This is the front half of the hollow column that carries a toy robot's rocking head. Datum: floor level, the toy's middle, and the joint with the rear half; depths run forward.
- Stands on the feet at height 31. Screws come up at x ±12.6, 5.8 deep.
- The rear half is 36 wide and 11 deep, and ends at height 142. Its screws enter at (±10, 52) and (±10, 135).
- A 6 mm steel neck pin runs front to back at height 135.
- A 2.4 mm tab of the gear case, 30.2 by 14, centred at height 137, is clamped at the joint. Its two flanges, 1.4 thick at x ±14.3, reach 8.3 deep.
- Torso screws pass at (±27, 44), where the torso's bosses end 2.4 deep.
- Looms of up to four 1 mm wires rise at (±3, 45) and (−8, 105), 3.8 deep.
- A circuit board's back, 13.4 deep at height 78, takes 50 N.
- The handle, 270 up, is pushed with 70 N.
- Make 100,000 a year.

The handle decides the section: 70 N × 239 mm is 16.7 N m at the foot. With 2.4 mm walls, both halves together have a modulus of about 1,700 mm³, so ABS sees some 10 MPa if they act as one. Two tongues reach 2 mm into the rear half and locate it.

The neck pin bears only in the front 6 mm of a 13 mm boss, as far from the joint as possible, and the hole is relieved behind. A rib ties this boss to the upper screw bosses. All three start 2.4 mm deep, which leaves room for the gear case's tab.

Ears 2.4 mm thick at the waist fill the gap to the torso's bosses, so the torso's screws clamp the column too. Forks with 1 mm slots hold the looms while the halves close. A rib on the front ends 0.2 mm behind the circuit board and backs it.

The part draws straight off the joint. One slide forms the foot and its two pilot holes.

The model, in build123d:

```python
"""Spine front. It lies on its joint: x runs across, y up from the floor and z forward from the joint."""

import math
from build123d import *

def both(*places):
    """Each place, and its mirror image across the middle."""
    return [(side * p[0], *p[1:]) for p in places for side in (1, -1)]


THIN = 2.4
DRAFT, RIB_DRAFT = 1, 0.6
BOSS = 6.4
PILOT = 2.3
CLEAR = 3.2
NECK_Z = 135
LOWER_SCREWS = both((27, 44))
CHEST_Z = 78
MAIN_BOARD_AT = 13.4
SPINE_W, SPINE_HALF, SPINE_FOOT, SPINE_TOP = 36, 11, 31, 142
SPINE_LOWER, SPINE_UPPER, SPINE_MOUNT = both((10, 52)), both((10, NECK_Z)), (12.6, 5.8)
LOOM_CLIPS, CLIP_AT = [(3, 45), (-3, 45), (-8, 105)], 3.8
NECK_PIN_D = 6
NECK_LAND = 6
SPINE_BOSS = 13
WIRE_D = 1


def lean(height, draft=DRAFT):
    return abs(height) * math.tan(math.radians(draft))


def post(d, tip, root, draft=RIB_DRAFT, mode=Mode.ADD):
    """A round boss, d across at its tip and wider toward its root."""
    way = Plane((0, 0, tip), (1, 0, 0), (0, 0, root - tip))
    add(Solid.make_cone(d / 2, d / 2 + lean(root - tip, draft), abs(root - tip), way) if draft else Solid.make_cylinder(d / 2, abs(root - tip), way), mode=mode)


def hole(d, floor, mouth, draft=0):
    """A cored hole, d across at its floor."""
    post(d, floor, mouth, draft, Mode.SUBTRACT)


def pilot(d, floor, mouth, mode=Mode.SUBTRACT, draft=RIB_DRAFT):
    """A cored hole with a lead-in, d across at its mouth."""
    lead = math.copysign(0.35, floor - mouth)
    profile = Wire.make_polygon([(0, 0, floor), (d / 2 - lean(floor - mouth - lead, draft), 0, floor), (d / 2, 0, mouth + lead), (d / 2 + 0.35, 0, mouth), (0, 0, mouth)])
    add(Solid.revolve(Face(profile), 360, Axis.Z), mode=mode)


def bore(d, floor, mouth):
    """A seat with a lead-in and no draft, for a pin or shaft."""
    pilot(d, floor, mouth, draft=0)


def block(width, length, tip, root, corner=0, draft=RIB_DRAFT, mode=Mode.ADD):
    """A rib or pad, width by length at its tip and wider toward its root."""
    grown = lean(root - tip, draft)
    foot = Face(Wire.make_rect(width + 2 * grown, length + 2 * grown))
    foot = foot.fillet_2d(corner + grown, foot.vertices()) if corner else foot
    body = Solid.extrude_taper(foot, (0, 0, abs(tip - root)), draft) if draft else Solid.extrude(foot, (0, 0, abs(tip - root)))
    add(Pos(0, 0, root) * Rot(180 * (tip < root), 0, 0) * body, mode=mode)


def pocket(width, length, floor, mouth, corner=0, draft=RIB_DRAFT):
    block(width, length, floor, mouth, corner, draft, Mode.SUBTRACT)


def spine_half(bosses_from):
    inner = SPINE_HALF - THIN
    with BuildPart() as half:
        with BuildSketch():
            with Locations((0, (SPINE_FOOT + SPINE_TOP) / 2 - 1)):
                Rectangle(SPINE_W, SPINE_TOP - SPINE_FOOT + 2)
        extrude(amount=SPINE_HALF, taper=DRAFT)
        fillet(half.edges().group_by(Axis.Z)[-1].filter_by(Axis.Y), 2)
        with Locations((0, (SPINE_FOOT + SPINE_TOP) / 2)):
            pocket(SPINE_W - 2 * THIN - 2 * lean(inner), SPINE_TOP, inner, 0, draft=DRAFT)
        with Locations(*both((SPINE_MOUNT[0] + 0.4, SPINE_FOOT))):
            block(7.2, 19, 2.6, inner + 0.5)  # corner blocks for the screws from the feet
        split(bisect_by=Plane((0, SPINE_FOOT, 0), z_dir=(0, 1, 0)))
        with Locations(*[Pos(x, SPINE_FOOT, z) * Rot(-90, 0, 0) for x, z in both(SPINE_MOUNT)]):
            pilot(PILOT, 8.3, 0)
        with Locations(*SPINE_LOWER):
            post(BOSS, 0, inner + 0.5)
        with Locations(*SPINE_UPPER):
            post(BOSS, bosses_from, inner + 0.5)
        with Locations((0, NECK_Z)):
            post(SPINE_BOSS, bosses_from, inner + 0.5)
            block(2 * SPINE_UPPER[0][0], BOSS - 1.4, bosses_from, inner + 0.5)  # ties it to the screws' bosses
    return half.part


with BuildPart() as spine:
    add(spine_half(THIN))
    with Locations(*[(x - math.copysign(3.25, x), y) for x, y in LOWER_SCREWS]):  # ears that the torso's screws pass through
        block(14.5, 11, THIN, 0, 2, 0)
    with Locations(*LOWER_SCREWS):
        hole(CLEAR, 0, THIN)
    with Locations(*both((SPINE_W / 2 - THIN - 0.9, 100))):  # tongues that locate the rear half
        block(1.5, 12, -2, SPINE_HALF - 1)
    with Locations(*both((SPINE_W / 2 - THIN, 100))):
        block(1, 11, 0, SPINE_HALF - 1)
    with Locations(*SPINE_LOWER):
        pilot(PILOT, SPINE_HALF - 1.8, 0)
    with Locations(*SPINE_UPPER):
        pilot(PILOT, SPINE_HALF - 1.8, THIN)
    with Locations((0, NECK_Z)):
        bore(NECK_PIN_D + 0.05, 0, SPINE_HALF)
        hole(NECK_PIN_D + 0.7, SPINE_HALF - NECK_LAND, 0, RIB_DRAFT)
    with Locations(*LOOM_CLIPS):  # forks that hold the looms while the halves close
        block(6.2, 1.6, CLIP_AT - 2.8, SPINE_HALF - 1)
    with Locations(*LOOM_CLIPS):
        pocket(WIRE_D, 3, CLIP_AT + 2.3, 0)
    with Locations((0, CHEST_Z)):
        block(1.8, 24, MAIN_BOARD_AT - 0.2, SPINE_HALF - 0.5)  # backs the main board against a push on the lens

result = spine.part
```
